- Gives at least 0.2 kg of lift in sea water beside a tilt motor's can, so that an underwater drone doesn't lean to that side.
- Datum: the can's axis, which runs outward from a frame plate; x runs aft, distances outward count from the plate.
- Can: 42 mm across, ending 103 mm out, with a 60 mm flange up to 16 mm out. A cable crosses between there and 21 mm. Three M4 screws hold the flange, one at x = 25 level with the axis and two at x = −13, 22 mm above and below it; a key reaches them from outside.
- Shell: 107 mm out.
- A float to bond to lies 42 mm above the axis, from x = 49 aft; another lies 42 mm below.
- A battery plug starts at x = 73, and a lamp ends at x = −20.
- Under the can, cables limit the room to 34 mm below the axis at x = −15, and 42 mm at x = 49. Above it, a motor's lead comes down to about 41 mm above the axis at x = 19.
- Pressure 30 bar, for hours at a time.
- 30 a year.

Lift is volume times the difference in density, so the block should fill the gap behind and under the can. I use closed-cell PVC foam of 250 kg/m³, a grade that works at 30 bar. A hollow float would be lighter, but one leak would make it useless.

The outline is the same through the whole thickness, so a router cuts it from board in one set-up, without tooling. It is 83 mm thick, from 22 to 105 mm out, which clears the flange and the cable. A quarter round of 22.5 mm radius leaves 1.5 mm to the can, and a jaw runs on under it to x = −13. The underside slopes with the cables, and the upper front corner is cut off for the lead above.

The section is about 3,750 mm², so the volume is 0.311 litres and the lift 0.311 × (1.025 − 0.25) = 0.24 kg. The top is bonded to the upper float over 14 mm; 1 mm stays free below, so the block needn't fit between the two. The block covers the screw at x = 25 and part of the lower one, so the drive can't be taken off for a new seal while the block is glued in. The bond is therefore a bead of silicone, 14 mm wide and 2 mm thick, which a wire cuts; the lift puts only 2.4 N on it. The block's top lies 2 mm below the upper float to make room for the bead.

The model, in OpenSCAD:

```openscad
/*
Drive float. Behind and under the tilt drive's can, between the side floats.

The can's axis lies at x = -192, y = 0; y is up, and z runs inboard from the outer face, which lies 105 mm out from the plate.
DRIVE_FLOAT_W counts from the drone's middle, 78 mm inboard of the plate's outer face.
*/

$fn = 96;

TILT_X = -192;
POD_D = 42;
FLOAT_BASE = 42;
FLOAT_FRONT = -143;
DRIVE_FLOAT_W = [100, 183];
DRIVE_FLOAT_BACK = -129;
DRIVE_FLOAT_BROW = [-160, 36];
DRIVE_FLOAT_JAW = [-205, -32];
DRIVE_FLOAT_BEAD = 2;  // silicone under the upper float, which is cut to take the tilt drive off

r = POD_D / 2 + 1.5;
back = DRIVE_FLOAT_BACK;
brow = DRIVE_FLOAT_BROW[0];
shoulder = DRIVE_FLOAT_BROW[1];
tip = DRIVE_FLOAT_JAW[0];
chin = DRIVE_FLOAT_JAW[1];

function polar(r, angle) = [r * cos(angle), r * sin(angle)];

// The hollow around the can, from its back to its underside
hollow = [for (i = [0 : $fn / 4]) [TILT_X, 0] + polar(r, -i * 360 / $fn)];

module foam() {
    linear_extrude(DRIVE_FLOAT_W[1] - DRIVE_FLOAT_W[0])
        polygon(concat(
            [
                [back, FLOAT_BASE - DRIVE_FLOAT_BEAD],
                [brow, FLOAT_BASE - DRIVE_FLOAT_BEAD],
                [TILT_X + r, shoulder]
            ],
            hollow,
            [
                [tip, -r],
                [tip, chin],
                [FLOAT_FRONT, 1 - FLOAT_BASE],
                [back, 1 - FLOAT_BASE]
            ]
        ));
}

foam();
```
